Behind the front cover of a self-charging robot, this part backs up the wall where two charging contacts are screwed on, and holds the receiver that finds the dock.

Datum: midway between the contacts, on the wall's inner face; x across, z up along the wall.

- Wall: plastic, flat here, 3 mm thick.
- Four brass sleeves, 5 mm across and 6 mm long, at (±28, ±17.5). They run from the back of each contact to the cable lugs, and carry the screws' clamping force and the current.
- Cable lugs and washers, 7 mm across, lie against the sleeves' inner ends.
- Infrared receiver: 10 mm barrel at (0, 2.5), with a 14 mm shoulder on the inside.
- Up to about 31 V between upper and lower contacts, 5 A charging: the 25.9 V battery is full at 29.4 V, and two diodes stand before it.
- Room: 30 mm below the datum, 45 mm above.

A thousand a year will be needed.

The block must insulate, since both poles pass through it 35 mm apart, and it sits beside joints that can warm up if a screw loosens. Flame-retardant ABS suits both, and a flat plate can be routed from sheet with no tool of its own. It must not be laser cut: burning ABS gives off hydrogen cyanide, and a brominated flame retardant adds hydrogen bromide.

The sleeves are 6 mm long and the wall takes 3, which leaves 3 mm for the plate and what holds it. Contact, sleeve and lug are clamped metal to metal, so that creeping plastic can't loosen the electrical joint. A 3 mm plate wouldn't make that sure: sheet can run 5% thick, which over wall and plate is 0.3 mm, and the lugs would then clamp plastic. So the plate is 2.5 mm sheet, stuck to the wall with soft 0.5 mm foam tape, cut clear of the holes, that gives until the sleeves seat. Sheet that runs 5% thick squeezes the tape by 0.28 mm. Sheet that runs 5% thin leaves the contacts as much play in the wall, but their joints stay clamped.

The sleeve holes are 5.4 mm, which allows for the wall's own holes being slightly off. The receiver's hole is 10.2 mm. Its shoulder rests on the back of the plate and is glued there.

The outline is 80 × 54 mm with R5 corners. It reaches 12 mm sideways and 9.5 mm up and down past the sleeves' centres, so a pull on the contacts spreads over the wall. A push from the dock would only lift a loose plate's rim off the wall; as the plate is taped down, it spreads too. It ends 27 mm below the datum, inside the 30 available.

CAD program (CadQuery, mm):

```python
"""Contact block, drawn flat: y is up along the wall, z = 0 is the face under the lugs, and the far face is taped to the wall.
contact_zs and dock_eye_z are heights above the floor."""

import cadquery as cq

contact_zs = (106, 141)
contact_pitch = 56
dock_eye_z, dock_eye_d = 126, 10
contact_block = (80, 54, 2.5)  # soft foam tape, 0.5 thick and cut clear of the holes, fills the rest of the sleeves' length
contact_sleeve_d = 5  # lug, brass sleeve and contact are screwed up metal to metal

contact_rise = (contact_zs[1] - contact_zs[0]) / 2
dock_eye_rise = dock_eye_z - sum(contact_zs) / 2

result = (
    cq.Workplane("XY")
    .box(*contact_block, centered=(True, True, False))
    .edges("|Z")
    .fillet(5)
    .cut(
        cq.Workplane("XY")
        .rarray(contact_pitch, 2 * contact_rise, 2, 2)
        .circle((contact_sleeve_d + 0.4) / 2)
        .extrude(contact_block[2])
    )
    .cut(
        cq.Workplane("XY")
        .center(0, dock_eye_rise)
        .circle((dock_eye_d + 0.2) / 2)
        .extrude(contact_block[2])
    )
)
```
